Each tooth of a servo stator is wound with enamelled wire, and each side of it needs insulation from the steel and from the next coil, which may be another phase. There are 24 sides per motor, 144,000 a year.

From the motor axis, with x along the tooth: the flank is at y = 7, from x = 61 to 73.2. The shoe ends at y = 13, and its back slopes away from the coil, from x = 61 at the flank to 59.4 at the tip. The yoke is flat at x = 73.2, and the slot's middle lies on the 15° line. The stack is 70 mm long. End insulators continue the flank at both ends.

The coil is wound after this piece is in, and needs all but about 0.3 mm at each side of its half slot. Its heads curve away from the slot from 2.25 mm past the stack, with outer radii of 10.6 to 13.7 mm. Voltage between phases reaches 340 V. The winding runs hot, class F, and is varnished.

Wire needs nearly the whole slot, so the insulation must be thin: 0.25 mm of polyester film between polyester fleece. It is cut on a steel-rule die and folded hot in three places. A moulded liner this thin and 86 mm long would be hard to fill.

One piece covers the shoe, flank and yoke, then ends in a flap along the slot's middle. The shoe leg runs straight to y = 15.9, past the steel tip, and stands 61 - 59.4 = 1.6 mm clear of the steel there. The coil loses no room by it: the inner cheeks of the end insulators are flat at x = 61 too, and the wire runs straight from one to the other. The flap stands open for winding and is then folded over the coil, so two flaps part neighbouring coils.

The main part stands 2.5 mm out of the stack at each end and overlaps the end insulators, so no steel edge is bare. The flap stands 8 mm out. There each coil has curved back by at least 13.7 - √(13.7² - 5.75²) = 1.3 mm, and the two are about 3 mm apart without it.

The model, in CadQuery:

```python
"""Slot liner. Lines shoe, tooth and yoke on the +y side. Its flap stands open for winding, and is then folded over the coil, between the phases"""

import math
import cadquery as cq

STACK = 70
TEETH = 12
SLOT_ANGLE = 180 / TEETH  # from a tooth to the middle of the slot beside it
YOKE_X = 73.2
SHOE_X = 61
TOOTH_W = 14
LINER_T, LINER_GAP, LINER_TIP, FLAP_R = 0.25, 0.05, 15.9, 61
LINER_CUFF, FLAP_CUFF = 2.5, 8  # how far the liner, and its flap between the phases, stand out of the stack

COIL_FROM = SHOE_X + LINER_T
COIL_TO = YOKE_X - LINER_T
SLOT = math.radians(SLOT_ANGLE)


def slot_y(x, off):
    """On the line that runs beside the middle of the slot, so far off it."""
    return x * math.tan(SLOT) - off / math.cos(SLOT)


def flap_end(off):
    """Where the liner ends beside the middle of the slot, so far off it."""
    x = FLAP_R * math.cos(SLOT) + off * math.sin(SLOT)
    return x, slot_y(x, off)


FLAP_TO = (YOKE_X - LINER_GAP * math.sin(SLOT)) / math.cos(SLOT) - 2 * LINER_T * math.tan(math.radians(45 + SLOT_ANGLE / 2))

t, y, top = LINER_T, TOOTH_W / 2, LINER_GAP + LINER_T
outer_corners = [(SHOE_X, y), (YOKE_X, y), (YOKE_X, slot_y(YOKE_X, LINER_GAP))]
inner_corners = [(COIL_TO, slot_y(COIL_TO, top)), (COIL_TO, y + t), (COIL_FROM, y + t)]
outside = [(SHOE_X, LINER_TIP), *outer_corners, flap_end(LINER_GAP)]
inside = [flap_end(top), *inner_corners, (COIL_FROM, LINER_TIP)]

liner = cq.Workplane("XY").polyline(outside + inside).close().extrude(STACK / 2 + LINER_CUFF, both=True)
for corners, radius in ((inner_corners, t), (outer_corners, 2 * t)):
    for corner in corners:
        liner = liner.edges(cq.selectors.NearestToPointSelector((*corner, 0))).fillet(radius)

flap = (
    cq.Workplane("XY")
    .box(FLAP_TO - FLAP_R, t, STACK + 2 * FLAP_CUFF, centered=(False, False, True))
    .translate((FLAP_R, -top, 0))
    .rotate((0, 0, 0), (0, 0, 1), SLOT_ANGLE)
)

result = liner.union(flap)
```
